This plate carries the motor and two gear pins inside the sealed capsule of a small robot fish. Datum: motor's mounting face z = 0, shaft toward +z, angles from +x.

- Motor: body 24.4 mm across, boss 6 mm, two M2 threads at radius 8.5, at 120 and 300 degrees.
- Gear pins, 1.5 mm: one at (-7.3, -4.1), foot at z = 1, its gear starting at z = 3.4; one at (0, -8.2), foot at z = 6, its gear starting at z = 9.5.
- A second plate lies at z = 12. It has three sockets, 4.05 mm across and 0.5 deep, at radius 10.6, at 65, 155 and 335 degrees. 1.7 mm screws come through the last two.
- A sponge behind the motor presses the set forward with 4 N. In a fall, the lid's rim at z = -19, radius 14.4 to 15.3, should catch it.
- Capsule bore: 30.8 mm.
- Damp air; 20,000 a year.

Bonded pins, deep screw holes and a catch for the motor's weight in one piece lead to a moulding. ABS takes adhesive well, and a press fit could crack it, so the pin holes are 1.55 mm and the pins are glued. Each hole ends at its pin's foot, which sets the pin's height.

The disc is 30.4 mm across and 1.5 thick. Its 6.1 mm hole centres the motor's boss.

Three 4.2 mm pillars taper to just under 4 mm and enter the other plate's sockets. They are hollowed from the motor's side, short of the screw pilots, so that thick plastic doesn't sink.

The gear bosses stop 0.2 mm short of their gears.

Three fingers run back outside the motor to z = -18.6, 0.4 mm from the lid's rim. In a fall they land there, and the sponge doesn't have to stop the motor alone.

CAD program (build123d, mm):

```python
"""Motor plate."""

import math
from build123d import *

WALL = 1.2
DRAFT = 1  # short faces
DEEP_DRAFT = 0.6  # polished faces over 10 deep
LEAD_IN = 0.3
PIN_BONDED = 1.55  # in PC and ABS, which a press fit would crack
SCREW_PILOT = 1.35
PILOT_DEPTH = 5.4
RIB = 1.05
FIN_SCREW_D = 2
SPIGOT_END = 14
MOTOR_Y = 33
MOTOR_BOSS_D = 6
MOTOR_SCREW_R = 8.5
MOTOR_SCREW_ANGLE = 120
MODULE = 0.4
MOTOR_TEETH = 12
LAY_TEETH = 30
CENTRES, CROWN_PINION_Z = MODULE * (MOTOR_TEETH + LAY_TEETH) / 2, -8.2
LAY_ANGLE = math.degrees(math.acos(-CROWN_PINION_Z / 2 / CENTRES))  # from straight down: as far from the crown pinion as from the motor
LAY_AT = tuple(Vector(0, -CENTRES).rotate(Axis.Z, -LAY_ANGLE))[:2]
FRAME_T, FRAME_R, BEARING_PLATE_Y = 1.5, 15.2, 45
PILLAR_R, PILLAR_ANGLES, PILLAR_D, PILLAR_SEAT = 10.6, (155, 335, 65), 4.2, 0.5  # the first two take the screws
FINGER, FINGER_GAP = (1.8, 4), 0.4
GUIDE_END = 55
HUB_D = 3.4
GEAR_PLAY = 0.2
LAY_Y = 36.4
LAY_PIN_Y = 34
CROWN_PINION_Y = 42.5
CROWN_AXLE_L = 16


def slope(angle):
    return math.tan(math.radians(angle))


def outline(points, plane=Plane.XY):
    with BuildSketch(plane) as sketch:
        Polygon(*points, align=None)
    return sketch.sketch


def cone(d, z0, z1, draft=DRAFT):
    """A boss or core pin, d across at z0, that narrows toward z1."""
    with BuildPart() as part:
        revolve(outline([(0, z0), (d / 2, z0), (d / 2 - abs(z1 - z0) * slope(draft), z1), (0, z1)], Plane.XZ), Axis.Z)
    return part.part


def drafted(points, z0, z1, draft=DEEP_DRAFT, inset=0):
    """A plan drawn from z0 to z1, its sides leaning in by the draft."""
    with BuildPart() as part:
        for z, step in ((z0, inset), (z1, inset + abs(z1 - z0) * slope(draft))):
            with BuildSketch(Plane.XY.offset(z)):
                Polygon(*points, align=None)
                if step:
                    offset(amount=-step, kind=Kind.INTERSECTION)
        loft(ruled=True)
    return part.part


def oblong(x0, x1, y0, y1):
    return [(x0, y0), (x1, y0), (x1, y1), (x0, y1)]


def bore(d, mouth, end):
    """A hole along z, with a lead-in at its mouth."""
    with BuildPart() as part:
        revolve(outline([(0, mouth), (d / 2 + LEAD_IN, mouth), (d / 2, mouth + math.copysign(LEAD_IN, end - mouth)), (d / 2, end), (0, end)], Plane.XZ), Axis.Z)
    return part.part


def polar(r, angle):
    return tuple(Vector(r, 0).rotate(Axis.Z, angle))[:2]


def motor_screws():
    return [polar(MOTOR_SCREW_R, MOTOR_SCREW_ANGLE + turn) for turn in (0, 180)]


def pillars():
    return [polar(PILLAR_R, angle) for angle in PILLAR_ANGLES]


def pillar_cores():
    """Hollow the pillars from the motor's side, short of their screws."""
    return [Pos(p) * cone(PILLAR_D - 2 * RIB, 0, BEARING_PLATE_Y - MOTOR_Y - PILOT_DEPTH - WALL / 2) for p in pillars()]


top, axle_foot = BEARING_PLATE_Y + PILLAR_SEAT - MOTOR_Y, GUIDE_END - CROWN_AXLE_L - MOTOR_Y
with BuildPart() as plate:
    with BuildSketch():
        Circle(FRAME_R)
        Circle(MOTOR_BOSS_D / 2 + 0.05, mode=Mode.SUBTRACT)
        with Locations(*motor_screws()):
            Circle(FIN_SCREW_D / 2 + 0.1, mode=Mode.SUBTRACT)
    extrude(amount=FRAME_T)
    with Locations(*pillars()):
        add(cone(PILLAR_D, FRAME_T, top, DEEP_DRAFT))
        add(cone(SCREW_PILOT, top, top - PILOT_DEPTH, 0), mode=Mode.SUBTRACT)
    add(pillar_cores(), mode=Mode.SUBTRACT)
    with PolarLocations(FRAME_R - FINGER[0] / 2 - 0.15, 3, 30):  # they end just short of the lid, and catch the frame in a fall
        add(drafted(oblong(-FINGER[0] / 2, FINGER[0] / 2, -FINGER[1] / 2, FINGER[1] / 2), 0, SPIGOT_END + FINGER_GAP - MOTOR_Y))
    # A boss for each gear's pin; the pins bottom in them
    for at, face, foot in ((LAY_AT, LAY_Y, LAY_PIN_Y - MOTOR_Y), ((0, CROWN_PINION_Z), CROWN_PINION_Y, axle_foot)):
        with Locations(at):
            add(cone(HUB_D, FRAME_T, face - GEAR_PLAY - MOTOR_Y, DEEP_DRAFT))
            add(bore(PIN_BONDED, face - GEAR_PLAY - MOTOR_Y, foot), mode=Mode.SUBTRACT)

result = plate.part
```
